Between the deck (z = 13.5 mm) and the top plate (z = 36) of a quadcopter, this panel shields the left side of the electronics from grass and knocks. With x to the left, y to the rear and the board stack's centre as datum, it can hold on to a 5 mm round post at (14.4, 28.1) that fills that height, and to an M2 thread at y = −35.2, z = 23.8 in a metal face at x = 17.5. The deck's edge draws in to x = 22.3 between y = −4 and 5. Solder joints reach out to x = 22 between y = −18 and 12, up to z = 26; motor wires 3 mm thick leave along the deck near y = −20 and y = 18, a 20 mm strap passes under the top plate between y = −20 and 16, and warm air should get out. The yearly number is 1,000.

A shield that is pushed on and takes knocks should bend, so it is moulded in TPU with walls of about 1.3 mm.

At the rear a web leads in to a sleeve on the post. Its bore is 4.9 mm for a push fit. It is 22.7 mm long in a 22.5 mm gap, so the top plate pinches it and it can't turn freely. At the front a tab lies on the metal face, with a 2.3 mm hole for one M2 screw.

The flat wall's inner face is at x = 20.2, too close for the solder joints. A faceted blister moves it out to 23 there, and the facets also stiffen the thin wall.

The lower edge comes down to the deck only in the middle, and from about y = −6 to 7 it stands up to 0.7 mm outside the deck's edge. Both ends are raised by 3 mm or more for the motor wires. The upper edge drops to z = 33 between the ends, which leaves 3 mm for the strap. Three slots in the front step let air out. The panel is moulded lying flat, with a slide for the sleeve.

The model, in build123d:

```python
"""Left side panel."""

from functools import cache
from build123d import *

ARM_T = 5
PLATE_T = 2.5
STANDOFF_D = 5
STANDOFF_L = 22.5
ARM_Z = 6
MIDDLE_Z = ARM_Z + ARM_T
DECK_Z = MIDDLE_Z + PLATE_T
TOP_Z = DECK_Z + STANDOFF_L
MOULDED_CLEAR = {2: 2.3, 3: 3.3, 5: 5.3}
PUSH_FIT = 0.05  # a peg, sleeve or pocket is this tight on each side
MID_POST = (14.4, 28.1)
CAMERA_W, CAMERA_LIP = 20, 1  # standard 20 mm camera
CHEEK_X = CAMERA_W / 2 + CAMERA_LIP
CHEEK_T = 6.5
PANEL_SCREW = (-35.2, 23.8)
SLEEVE_BORE, SLEEVE_D, SLEEVE_LEAD = STANDOFF_D - 2 * PUSH_FIT, 7.6, 0.4
SLEEVE_PINCH = 0.2
SLEEVE_TOP = TOP_Z + SLEEVE_PINCH
PANEL_X, PANEL_WALL, PANEL_BULGE, PANEL_TOP = 21.5, 1.3, 2.8, TOP_Z - 0.3
PANEL_NOSE, PANEL_TAIL = ((-30, PANEL_TOP), (-27, 18.2)), ((24.3, 17.6), (26.3, PANEL_TOP))
PANEL = [*PANEL_NOSE, (-22, 18), (-15, 16.6), (-13.5, DECK_Z), (8, DECK_Z), (11.5, 17.2), *PANEL_TAIL, (18, PANEL_TOP), (16, 33), (-20.5, 33), (-23, PANEL_TOP)]
BULGE_ROOT = [(-26.4, 12), (21.5, 12), (23.3, 26.5), (18, 32.4), (-20.8, 32.4), (-26.4, 26.4)]
BULGE_FACE = [(-21.3, 12), (14.5, 12), (19.2, 28.5), (2, 28.5), (-23.4, 27.2)]
BULGE_WEDGE = [(-22.1, 29.2)]  # the head of a slim facet between the blister's face and its roof
BULGE_INSET = 0.5
PANEL_TAB = [(-33.6, PANEL_TOP, 0.5), (-34.2, 30.6, 4), (-38.8, 25.5, 3), (-36.8, 20.2, 2.5), (-27.2, 19.4, 0), (*PANEL_NOSE[0], 0)]
VENTS, VENT_L, VENT_PITCH, VENT_Z = 3, 3.8, 5.2, 27.3
UP = (Align.CENTER, Align.CENTER, Align.MIN)


def outline(corners, plane=Plane.XY):
    """A face through corners (x, y) or (x, y, radius)."""
    points, radii = [c[:2] for c in corners], [c[2] if len(c) > 2 else 0 for c in corners]
    with BuildSketch(plane) as sketch:
        with BuildLine():
            if any(radii):
                FilletPolyline(*points, radius=radii, close=True)
            else:
                Polyline(*points, close=True)
        make_face()
    return sketch.sketch


def sleeve_bore():
    """The bore that is pushed over a standoff, from z = 0 up, with a lead-in below."""
    r, length = SLEEVE_BORE / 2, SLEEVE_TOP - DECK_Z
    with BuildPart() as bore:
        revolve(outline([(0, 0), (r + SLEEVE_LEAD, 0), (r, SLEEVE_LEAD), (r, length), (0, length)], Plane.XZ), Axis.Z)
    return bore.part


def bulge(inset, depth):
    """The panel's faceted blister, which makes room for the speed controller's solder joints."""
    eaves, ridge = BULGE_FACE[2][1], BULGE_ROOT[3][1]
    on_roof = PANEL_X + PANEL_BULGE * (ridge - BULGE_WEDGE[0][1]) / (ridge - eaves)
    levels = ((BULGE_ROOT, PANEL_X), (BULGE_WEDGE, on_roof), (BULGE_FACE, PANEL_X + PANEL_BULGE))
    with BuildPart() as blister:
        ConvexPolyhedron([(y - inset * y / abs(y), z - inset, x - depth) for corners, x in levels for y, z in corners])
    return blister.part


@cache
def make_left_side_panel():
    """In side view, with z the distance from the frame's middle. Motor wires pass under both ends."""
    level, inner, tab = Plane.XY.offset, PANEL_X - PANEL_WALL, CHEEK_X + CHEEK_T
    post = Plane((MID_POST[1], DECK_Z, MID_POST[0]), z_dir=(0, 1, 0))
    behind = lambda edge, by: [*edge, *[(y + by, z) for y, z in reversed(edge)]]
    with BuildPart() as part:
        extrude(outline(PANEL, level(inner)), PANEL_WALL)
        add(bulge(0, 0))
        add(bulge(BULGE_INSET, PANEL_WALL), mode=Mode.SUBTRACT)
        extrude(outline(PANEL, level(inner)), 2 * PANEL_BULGE, mode=Mode.INTERSECT)
        # a vented step leads in to the tab on the metal face
        extrude(outline(behind(PANEL_NOSE, PANEL_WALL), level(tab)), inner - tab)
        with BuildSketch(level(tab)), Locations((PANEL_NOSE[0][0], VENT_Z)), GridLocations(0, VENT_PITCH, 1, VENTS):
            Rectangle(2 * (PANEL_NOSE[1][0] - PANEL_NOSE[0][0] + PANEL_WALL), VENT_L)
        extrude(amount=inner - tab, mode=Mode.SUBTRACT)
        extrude(outline(PANEL_TAB, level(tab)), PANEL_WALL)
        with Locations(PANEL_SCREW):
            Hole(MOULDED_CLEAR[2] / 2, PANEL_X)
        # a web leads in to the sleeve on the post
        extrude(outline(behind(PANEL_TAIL, -PANEL_WALL), level(MID_POST[0])), inner - MID_POST[0])
        with Locations(post):
            Cylinder(SLEEVE_D / 2, SLEEVE_TOP - DECK_Z, align=UP)
            add(sleeve_bore(), mode=Mode.SUBTRACT)
    return part.part


result = make_left_side_panel()
```
